A handwheel on this shaft drives two toothed belts in a small grinding fixture. Lengths are from the rear face of the rear bearing.
- Bearings: two, 8 x 16 x 5 mm, at 0–5 and 16–21 mm in front. The shaft must stay in them with about 0.1 mm of end float. The housing is closed 24.5 mm in front.
- Behind: two 5.4 mm long pinions, 12.4 mm in diameter, starting at 1.2 and 7.4 mm, with a loose belt flange behind each. Both must be driven. Their bores are 8.04 mm with one flat.
- The first belt must not run off forwards.
- Handwheel: 8.03 mm bore, from 13.6 to 31.6 mm, with an M4 set screw at 27.6 mm.
- Jammed crank: 20 N at the grip, 21 mm off the axis and 36 mm behind the datum, with 65 N of belt pull 10 mm behind it.
- Grit and coolant mist.
- 600 a year.

Bearings, pinions and handwheel all fit one 8 mm diameter, so the shaft is turned from C45 bar and ground.

The front belt flange is part of the shaft: 16 mm across and 0.8 mm thick. It keeps the first belt on its pinion and gives the pinion a shoulder. In front of it a 10.6 mm boss, 0.4 mm long, bears on the inner ring only, so the flange does not rub on the outer ring. At the other end a groove 6 mm in diameter takes a clip that holds the shaft in its bearings.

A flat 0.5 mm deep runs from the flange to the rear end. It drives both pinions and gives the handwheel's set screw a seat.

A 7.6 mm undercut beside the flange lets the grinding wheel run out. It is also the weakest section behind the bearings: on a jammed crank it sees (20 N × 35 mm + 65 N × 9 mm) / 40 mm³ = 32 MPa, far below the yield of C45.

The model, in OpenSCAD:

```openscad
// Crank shaft. z = 0 is its front end and z runs rearwards; the rear face
// of the rear bearing, from which the brief measures, is at SHAFT_BOSS = 23.6.

$fn = 96;
eps = 0.01;

BREAK = 0.3;
BODY_L = 43;
JOURNAL_D = 8;
INNER_D = 10.6;
BOSS_L = 0.4;
FLAT_DEPTH = 0.5;
UNDERCUT_D = 7.6;
SLEEVE_L = 21;
SLEEVE_FLANGE_L = 3;
SLEEVE_Y = BODY_L + SLEEVE_FLANGE_L - SLEEVE_L;
// DIN 6799 6
CLIP_D = 6;
CLIP_W = 0.75;
CLIP_END = 2.5;
CLIP_FLOAT = 0.1;
FLANGE_D = 16;
FLANGE_T = 0.8;
PINION_L = 5.4;
CRANK_UNDERCUT = 1.1;
SHAFT_Y = SLEEVE_Y - CLIP_FLOAT - CLIP_END;
SHAFT_BOSS = SLEEVE_Y + SLEEVE_L - SHAFT_Y;
PINION_START = SHAFT_BOSS + BOSS_L + FLANGE_T;
TRACKS = [for (n = [0, 1]) PINION_START + n * (PINION_L + FLANGE_T)];
WHEEL_START = TRACKS[1] + PINION_L + FLANGE_T;
WHEEL_L = 18;
end = WHEEL_START + WHEEL_L;

module round_step(d, z0, z1) {
    translate([0, 0, z0])
        cylinder(d = d, h = z1 - z0);
}

// A round bar with both rims chamfered.
module journal(d, length) {
    rotate_extrude()
        polygon([
            [0, 0],
            [d / 2 - BREAK, 0],
            [d / 2, BREAK],
            [d / 2, length - BREAK],
            [d / 2 - BREAK, length],
            [0, length]
        ]);
}

// Cutter that turns the journal down to diameter d.
module groove(d, z0, z1) {
    difference() {
        round_step(JOURNAL_D + 2, z0, z1);
        round_step(d, z0 - 1, z1 + 1);
    }
}

module set_screw_flat(d, z0, z1) {
    translate([FLAT_DEPTH - d / 2 - d, -d / 2, z0])
        cube([d, d, z1 - z0]);
}

difference() {
    journal(JOURNAL_D, end);
    groove(CLIP_D, CLIP_END - CLIP_W, CLIP_END);
    // these two start just inside the flange
    groove(UNDERCUT_D, PINION_START - eps, PINION_START + CRANK_UNDERCUT);
    set_screw_flat(JOURNAL_D, PINION_START - eps, end + eps);  // drives both pinions
}
round_step(INNER_D, SHAFT_BOSS, PINION_START);
round_step(FLANGE_D, SHAFT_BOSS + BOSS_L, PINION_START);
```
